Wanted: 6,000 plates a year, one for each end of a motor's laminated stator core. The plate closes the stack and centres the end casting.

Positions are from the core's axis, angles from horizontal.

- Sheets: 174 square, corners cut by 28, edges rounded 2; bonded and clamped.
- Air ducts in each corner: a pair between radius 83 and a flat 99 out, 34 wide overall with a 4 web, corners rounded 3.5. They must stay open.
- Tie bolts: four M8 on a 177 circle, at 62° and every 90°.
- Earthing pin: 8 thick, standing 6 out of the stack, on the same circle at 298°. The sheets have holes for it at 28° and every 90°.
- End casting: a spigot 157.98 across and 2.8 high, with a 0.3 lead. It must run true to the stator's 100 bore.
- Coil ends: up to 144 across.

The plate has to stiffen the edge of a stack of thin sheets and offer a register that they cannot. It is S235, laser-cut from 4 mm sheet to the core's outline and ducts, and 3 mm thick once its face is turned. At 6,000 a year a press tool of its own is hard to justify.

Three millimetres takes the 2.8 spigot with 0.2 to spare before the sheets. The 158 bore clears the coil ends and leaves a 4 mm ring inside the air ducts. 

A laser edge is neither round nor true enough for a register. The plate is cut with stock and bonded to the stack; bore and face are then turned with the core held in its own 100 bore.

The bore's outer edge has a 0.3 chamfer as a lead. A sharp bore can ride on the corner at the spigot's root and hold the casting off the plate; the chamfer clears a root radius of up to 0.3.

All eight holes are 9 mm. The pin's place thus has clearance too, and one plate serves at either end.

CAD program (build123d, mm):

```python
"""Stator end plate. Its z = 0 lies on the sheets. All eight holes are alike, so that it serves at either end."""

import math
from build123d import *

BODY_W, BODY_CUT, BODY_R = 174, 28, 2  # chamfered square: across flats, corner cut, edge radius
REGISTER_D = 158
REGISTER_LEAD = 0.3
TIE_PCD = 177
TIE_ANGLE = 62
TIE_HOLE = 9
PIN_D = 8
DUCT_INNER_R, DUCT_OUTER, DUCT_WEB, DUCT_HALF, DUCT_R = 83, 99, 4, 17, 3.5  # a pair of air ducts in each corner
END_PLATE_T = 3


def polar(r, degrees):
    return (r * math.cos(math.radians(degrees)), r * math.sin(math.radians(degrees)))


def circle_of(pcd, count, first=0):
    return [polar(pcd / 2, first + 360 * k / count) for k in range(count)]


TIE_BOLTS = circle_of(TIE_PCD, 4, TIE_ANGLE)
PIN_HOLES = circle_of(TIE_PCD, 4, 90 - TIE_ANGLE)


def octagon(width, cut):
    a, b = width / 2, width / 2 - cut
    return [(a, b), (b, a), (-b, a), (-a, b), (-a, -b), (-b, -a), (b, -a), (a, -b)]


def body_outline(width=BODY_W, cut=BODY_CUT, radius=BODY_R):
    with BuildSketch() as outline:
        Polygon(*octagon(width, cut), align=None)
        fillet(outline.vertices(), radius)
    return outline.sketch


def ducts(web=DUCT_WEB):
    """The air ducts of all four corners; without a web, each pair is one duct."""
    with BuildSketch() as pair:
        with Locations((DUCT_OUTER, 0)):
            Rectangle(DUCT_OUTER / 2, 2 * DUCT_HALF, align=(Align.MAX, Align.CENTER))
        Circle(DUCT_INNER_R, mode=Mode.SUBTRACT)
        if web:
            Rectangle(3 * DUCT_OUTER, web, mode=Mode.SUBTRACT)
        fillet(pair.vertices(), DUCT_R)
    with BuildSketch() as corners:
        with PolarLocations(0, 4, 45):
            add(pair.sketch)
    return corners.sketch


def core_outline(bore, pin_hole=PIN_D):
    with BuildSketch() as outline:
        add(body_outline())
        Circle(bore / 2, mode=Mode.SUBTRACT)
        add(ducts(), mode=Mode.SUBTRACT)
        with Locations(*TIE_BOLTS):
            Circle(TIE_HOLE / 2, mode=Mode.SUBTRACT)
        with Locations(*PIN_HOLES):
            Circle(pin_hole / 2, mode=Mode.SUBTRACT)  # four, since the sheets are turned by quarters as they are stacked
    return outline.sketch


with BuildPart() as plate:
    extrude(core_outline(REGISTER_D, TIE_HOLE), END_PLATE_T)
    chamfer(plate.edges().group_by(Axis.Z)[-1].filter_by(GeomType.CIRCLE).sort_by(SortBy.LENGTH)[-1], REGISTER_LEAD)  # the bore: the ducts' arcs have a larger radius, but are shorter

result = plate.part
```
